The side of the robot's wrist is an oil bath closed by a domed cap. The joint between cap and housing must stay oil-tight, and must seal again after the cap has been off.

Datum: the centre of the cap's face.
- Both faces are milled flat and 148 mm across.
- The housing's opening is slightly oval and reaches 63.7 mm from the centre at most. The cap's own opening reaches 62.5 mm.
- Seven M4 screws, evenly spaced on a 136 mm circle, pull the cap down. It carries no load.
- There is gear oil inside, which warms up and builds about 0.15 bar. Coolant spray hits the outside.

1,500 robots a year, plus spares for dealers.

Oil inside and a light cap point to a flat rubber gasket. NBR stands mineral oil, and a sheet gasket can be replaced by a dealer without cleaning off sealant. It is cut in one stroke on a steel-rule die, which suits this quantity.

The sheet is 1 mm thick, to be squeezed by a fifth, to 0.8 mm. That takes up small errors in the faces, and seven small screws can do it. They stand 59 mm apart.

The outside is 147 mm, half a millimetre inside the cap's edge. Rubber keeps its volume, though: squeezed by a fifth, the 10 mm wide ring spreads by about 1.2 mm at each edge, so a line of it some 0.7 mm wide shows round the cap. The seal does not suffer. The bore is 127 mm, which follows the widest part of the housing's opening and leaves no loose lip in the oil, only the squeezed edge, which bulges in by 1.4 mm at most.

The screw holes are 4.5 mm. They leave 2.25 mm of rubber on the oil side and 3.25 mm outside, so each screw is sealed off from the bath.

CAD program (build123d, mm):

```python
"""Cap gasket."""

import math
from collections import namedtuple
from build123d import *

def circle_of(d, angles, at=(0, 0), first=0):
    """Points on a bolt circle: so many evenly spaced, or at the angles listed."""
    angles = [360 * k / angles for k in range(angles)] if isinstance(angles, int) else angles
    return [(at[0] + d / 2 * math.cos(math.radians(a + first)), at[1] + d / 2 * math.sin(math.radians(a + first))) for a in angles]


CLEAR = {3: 3.4, 4: 4.5, 5: 5.5, 6: 6.6, 8: 9, 10: 11, 12: 13.5, 16: 18}  # ISO 273 medium, save M16, where that is 17.5
SHEET_T = 2.28
BEND_R = 3
GASKET_T = 1
CAP_D = 148
CAP_SCREWS, CAP_NOTCHES = (circle_of(d, 7, first=180) for d in (136, 139))
WAYS = {"+X": (1, 0, 0), "-X": (-1, 0, 0), "+Y": (0, 1, 0), "-Y": (0, -1, 0), "+Z": (0, 0, 1), "-Z": (0, 0, -1)}
FACING = {"X": "+X", "Y": "-Y", "Z": "+Z"}  # sketches across an axis read (y, z), (x, z) and (x, y)
CUT = Mode.SUBTRACT


def point(axis, level, at):
    return {"X": (level, at[0], at[1]), "Y": (at[0], level, at[1]), "Z": (at[0], at[1], level)}[axis]


def plane(way, level=0, at=(0, 0)):
    return Plane(point(way[1], level, at), x_dir=(0, 1, 0) if way[1] == "X" else (1, 0, 0), z_dir=WAYS[way])


def sketch(shape, axis="Z", level=0, at=(0, 0)):
    """A circle (its diameter), a rounded rectangle (width, height, radius) or a polygon [(a, b) or (a, b, radius), ...] across an axis."""
    with BuildSketch(plane(FACING[axis], level, at)) as drawn:
        if isinstance(shape, list):
            clockwise = sum(p[0] * q[1] - q[0] * p[1] for p, q in zip(shape, shape[1:] + shape[:1])) < 0
            Polygon(*[p[:2] for p in (shape[::-1] if clockwise else shape)], align=None)
            for a, b, radius in (p for p in shape if len(p) == 3):
                fillet(drawn.vertices().sort_by_distance((a, b, 0))[0], radius)
        elif isinstance(shape, tuple):
            RectangleRounded(*shape) if shape[2] else Rectangle(*shape[:2])
        else:
            Circle(shape / 2)
    return drawn.sketch.face()


Leaf = namedtuple("Leaf", "outline holes flaps", defaults=((), ()))  # holes: (shape, points), ...


def fold(leaf, thickness=SHEET_T, frame=Location()):
    extrude(frame * sketch(leaf.outline), thickness)
    for shape, points in leaf.holes:
        extrude([frame * sketch(shape, at=p) for p in points], thickness, mode=CUT)
    for start, end, angle, child in leaf.flaps:
        edge = frame * Pos(*start) * Rot(0, 0, math.degrees(math.atan2(end[1] - start[1], end[0] - start[0])))
        length, centre = math.dist(start, end), thickness + BEND_R if angle > 0 else -BEND_R
        hinge = Plane(edge * Pos(0, 0, centre))
        revolve(edge * sketch((length, thickness, 0), "Y", 0, (length / 2, thickness / 2)), Axis(hinge.origin, hinge.x_dir * math.copysign(1, angle)), abs(angle))
        fold(child, thickness, edge * Pos(0, 0, centre) * Rot(angle, 0, 0) * Pos(0, 0, -centre))


def washer(od, bore, *holes):
    return Leaf(od, [(bore, [(0, 0)]), *holes])


CAP_GASKET = washer(CAP_D - 1, 127, (CLEAR[4], CAP_SCREWS))

with BuildPart() as gasket:
    fold(CAP_GASKET, GASKET_T)

result = gasket.part
```
